If a robot joint overruns its limit with the brakes already on, a cast lug must meet something soft before metal meets metal. The same part serves swivel and shoulder.

- It sits on a flat seat, round the head of an M20 socket screw: 30 mm across, 20 mm high. The screw's axis is the datum. Along the lug's path the seat is only 40 to 43 mm wide, centred on the screw, and beyond it there is no support.
- The lug comes from either side, along a circle of about 225 mm radius. Its lower edge passes up to 4 mm above the seat.
- The moving housing passes 33 mm above the seat.
- The screw's socket must stay within reach of a key.
- Energy to take: about 200 J, rarely.
- Some grease, and paint solvent in the air.
- 800 a year.

Blows come from both sides, so the block is symmetrical about the screw, with its length along the lug's path. It is 84 mm long, which puts (84 - 30) / 2 = 27 mm of rubber ahead of the steel head either way.

At 20 mm high it is level with the head. A lug 4 mm above the seat still meets 16 mm of it, and the housing clears it by 13 mm. The width is 40 mm. The 30 mm hole goes right through, so a key reaches the screw, and the head gives the rubber a long wall to be bonded to.

I mould it from hard nitrile rubber of 90 Shore A, which stands grease. Solvent vapour ages it, so it needs a regular look. The sides have 1° of draft and the ends 10 mm corners. The rubber ahead of the head is about 27 × 40 × 20 = 21.6 cm³. 200 J is then 9 J/cm³, a severe load, so the energy must be proved on a press. The seat ends about 21 mm from the screw's axis, so the last 21 mm of the block at each end hang free and can bulge downward. The block must be pressed on a seat of the same width.

CAD program (FreeCAD, mm):

```python
"""Stop buffer."""

import math
import FreeCAD as App
import Part
from FreeCAD import Vector

BOND = 0.03
CAP_HEAD = {3: (5.5, 2.5), 4: (7, 3), 5: (8.5, 4), 6: (10, 5), 8: (13, 6), 10: (16, 8), 12: (18, 10), 20: (30, 17)}  # ISO 4762: head, key
STOP_SCREW = 20
MAIN_BLOCK = (84, 40, 10)


def panel(size, z=0, inset=0):
    length, width, radius = size
    x, y = length / 2 - radius, width / 2 - radius
    centres = [(x, y), (-x, y), (-x, -y), (x, -y)]
    arcs = [
        Part.makeCircle(radius - inset, Vector(cx, cy, z), Vector(0, 0, 1), 90 * i, 90 * (i + 1))
        for i, (cx, cy) in enumerate(centres)
    ]
    edges = []
    for i, arc in enumerate(arcs):
        following = arcs[(i + 1) % 4]
        edges += [arc, Part.makeLine(arc.Vertexes[-1].Point, following.Vertexes[0].Point)]
    return Part.Wire(edges)


def boss(size, height, draft=0):
    """An outline extruded from a plane; draft narrows it on the way."""
    inset = height * math.tan(math.radians(draft))
    return Part.makeLoft([panel(size), panel(size, height, inset)], True, True)


def make_buffer(block):
    body = boss(block, STOP_SCREW, 1)
    top_edges = [e for e in body.Edges if e.CenterOfMass.z > STOP_SCREW - 0.01]
    body = body.makeChamfer(1, top_edges)
    bore = Part.makeCylinder((CAP_HEAD[STOP_SCREW][0] + 2 * BOND) / 2, STOP_SCREW)
    return body.cut(bore)


result = make_buffer(MAIN_BLOCK)
Part.show(result)
```
